Two of these, front and rear, hold the top yoke of a 23 kg three-limb transformer; 2,400 a year. Front and rear must be the same part, apart from their studs.

The datum is the middle of the yoke's face, which is 200 long and 32 high.
- Yoke bolts in insulating sleeves of 8 mm diameter: 84 mm to each side, at mid-height.
- Self-clinching M6 studs for insulators, on the front part only, in 6 mm holes: 56 mm to each side, 6.5 below the middle.
- Four M6 tie rods pull the yokes together. Two pass each clamp, 42 to each side and 22 out from the face. Their nuts seat 20 above the middle.
- An M6 earth stud is welded on beside a rod, 61 to one side on the front part and 61 to the other side on the rear one.
- A hoist lifts the transformer by four 10 mm hook holes, two in each clamp; two hooks may carry everything.

Soft coil ends rise to 15.5 below the middle. The clamp is earthed through its nuts.

Bolts and studs need a face against the yoke; rods and hooks need one square to it. One angle gives both. It is cut by laser from 2 mm steel and folded once.

The upright leg is 35 high and ends 15 below the yoke's middle, just clear of the coils. The flange reaches 31 out, so the rods' holes, 22 out, keep 9 mm of steel beyond their centres. A length of 220 leaves 12 mm beyond the centres of the hook holes, which I put 98 to each side, outside the rods. All holes are symmetric, so the same sheet part turns round for the rear; the earth stud changes sides, and only the front one gets studs for insulators.

Lifting on two hooks puts 113 N on a hole 20 mm from the leg. Spread over some 30 mm of sheet, that is 2,260 / 20 = 113 MPa. It is below the yield of soft sheet, but without much margin, so the lift must be slow.

The rods pull on the same flange, also 20 mm from the leg. Some 40 mm of sheet resists there, with a section modulus of 27 mm³, so soft sheet of 140 MPa yields at 27 x 140 / 20 = 190 N a rod. An M6 nut at its usual torque pulls several thousand, and would bend the flange. So the upper nuts are run up only until the yokes seat, and each is then locked by a second nut under the flange, which grips the sheet without bending it. So far only the two rods beside the earth studs have that second nut; the other two must be given one as well. The rods' lower nuts pull just as lightly and could shake loose, so I ask the designer of the lower clamps for a second nut on every rod there too.

The finish is zinc, applied after the earth stud is welded on, because paint would insulate the nuts.

The part in CadQuery (millimetres):

```python
"""Upper clamp."""

import cadquery as cq

HEAVY = 2  # thickness of the sheet
CLEAR = {3: 3.4, 4: 4.5, 5: 5.5, 6: 6.6, 8: 9}  # clearance holes by thread
STUD_HOLE = 6  # for an M6 clinch stud
LIMB, STACK, WINDOW_W = 32, 54, 52
WINDING_H = 104
PACKER_T = 4
CHEEK_T = 1
CUSHION_SET = 2.5
COIL_H = WINDING_H + 2 * (PACKER_T + CHEEK_T)
WINDOW_H = COIL_H + 2 * CUSHION_SET
CORE_HOLE = 8.2
LIMB_PITCH = LIMB + WINDOW_W
YOKE_Z = (WINDOW_H + LIMB) / 2
CLAMP_LEG, CLAMP_FLANGE, CLAMP_TOP = 35, 31, 20  # the flange's face lies CLAMP_TOP from the yoke's middle
UPPER_CLAMP_L = 220
ROD_X = LIMB_PITCH / 2
ROD_Y = 49
HOOK_X, HOOK_D = 98, 10  # for the hoist's hooks
POST_PITCH = 112
BOARD_Z = 69


def span(size, middle=0):
    return middle - size / 2, middle + size / 2


length = UPPER_CLAMP_L
holes = [(ROD_X, CLEAR[6]), (HOOK_X, HOOK_D)]  # each rod needs a nut on both faces of the flange

clamp = (
    cq.Workplane("YZ")
    .polyline([
        (0, CLAMP_TOP - CLAMP_LEG),
        (0, CLAMP_TOP),
        (-CLAMP_FLANGE, CLAMP_TOP),
        (-CLAMP_FLANGE, CLAMP_TOP - HEAVY),
        (-HEAVY, CLAMP_TOP - HEAVY),
        (-HEAVY, CLAMP_TOP - CLAMP_LEG),
    ])
    .close()
    .extrude(length / 2, both=True)
    .edges(cq.selectors.NearestToPointSelector((0, -HEAVY, CLAMP_TOP - HEAVY)))
    .fillet(HEAVY)
    .edges(">Y and >Z")
    .fillet(2 * HEAVY)
)

clamp = (
    clamp.copyWorkplane(cq.Workplane("XZ"))
    .pushPoints([(side * LIMB_PITCH, 0) for side in (-1, 1)])
    .circle(CORE_HOLE / 2)
    .cutBlind(HEAVY)
    .copyWorkplane(cq.Workplane("XZ"))
    .pushPoints([(x, BOARD_Z - YOKE_Z) for x in span(POST_PITCH)])  # for the insulators
    .circle(STUD_HOLE / 2)
    .cutBlind(HEAVY)
)

for x, d in holes:
    clamp = (
        clamp.copyWorkplane(cq.Workplane("XY", origin=(0, 0, CLAMP_TOP)))
        .pushPoints([(side * x, STACK / 2 - ROD_Y) for side in (-1, 1)])
        .circle(d / 2)
        .cutBlind(-HEAVY)
    )

result = clamp
```
